In a drill sharpening jig, a 9.5 mm steel pin turns in an open V in a post. This part keeps the pin in the V and gives the swing a steady drag.

Distances run from P, the top of the post on the pin's axis.

- Press the pin into the V with at least 400 N, centred 17 mm below P.
- Two M5 screws, 17 mm below P and 14.5 mm to each side, pull it toward the post. The post's faces fall back 5° on each side from a ridge 4.55 mm off the pin's axis, so the pin stands 0.2 mm proud.
- The screws are normally set 0.25 mm short of home. If a user runs them home, the part must not take a set.
- Room: 33 mm down from P, 43 mm across.
- Grease and grinding dust.
- 20,000 a year.

A leaf resting on the pin and pulled back at both ends does the whole job in one piece. I stamp it from hard stainless spring strip, type 301, 1 mm thick, 39 mm wide and 25.5 mm tall.

Between screws 29 mm apart its rate is 48EI/L³, about 800 N/mm. It is drawn as it sits, with wings 5° back on each side, but is stamped flatter, so the screws spring it about 0.55 mm and it presses with roughly 450 N. Bending stress at the middle is 450 × 29 / 4 over 4.25 mm³, or 770 MPa. Screws run home give some 650 N and 1,100 MPa, which this temper bears.

The bend has a 12 mm radius, larger than the pin's, so the plate touches the pin along one line. The 5.5 mm holes leave the M5 screws free as the leaf flexes.

The model, in CadQuery:

```python
"""Tension plate. A leaf of 800 N/mm in temper C1500 that presses the pivot pin into its greased V with 450 N. The post stops it at 650 N, short of a set.

The origin lies 17 mm below P, level with the screws, where the wings' inner faces would meet but for the bend. X points up along the pin, Z away from it.
"""

from math import cos, radians, sin, tan
import cadquery as cq

ROOF = 5
PLATE_W, PLATE_H, PLATE_T, PLATE_TOP, PLATE_R, PLATE_HOLE = 39, 25.5, 1, -1.2, 12, 5.5
TENSION_Y, TENSION_Z, PLATE_CORNER = 14.5, -17, 1.5


def polar(r, angle):
    return r * cos(radians(angle)), r * sin(radians(angle))


def bend(r, angle):
    """A point at radius r about the centre of the bend."""
    y, z = polar(r, angle)
    return y, z - PLATE_R / cos(radians(ROOF))


flank = PLATE_W / 2 - PLATE_R * tan(radians(ROOF))  # straight length beside the bend

plate = (
    cq.Workplane("YZ", origin=(PLATE_TOP - TENSION_Z, 0, 0))
    .moveTo(*polar(PLATE_W / 2, 180 + ROOF))
    .lineTo(*bend(PLATE_R, 90 + ROOF))
    .threePointArc(bend(PLATE_R, 90), bend(PLATE_R, 90 - ROOF))
    .lineTo(*polar(PLATE_W / 2, -ROOF))
    .line(*polar(PLATE_T, 90 - ROOF))
    .lineTo(*bend(PLATE_R + PLATE_T, 90 - ROOF))
    .threePointArc(bend(PLATE_R + PLATE_T, 90), bend(PLATE_R + PLATE_T, 90 + ROOF))
    .line(*polar(flank, 180 + ROOF))
    .close()
    .extrude(-PLATE_H)
)
plate = (
    plate.edges()
    .filter(lambda e: e.Length() < 1.01 * PLATE_T and abs(e.Center().y) > TENSION_Y)
    .fillet(PLATE_CORNER)
)

# One hole square to each flank
for side in (-1, 1):
    hole = (
        cq.Workplane("XY")
        .center(0, side * TENSION_Y)
        .circle(PLATE_HOLE / 2)
        .extrude(3 * PLATE_T, both=True)
        .rotate((0, 0, 0), (1, 0, 0), -side * ROOF)
    )
    plate = plate.cut(hole)

result = plate
```
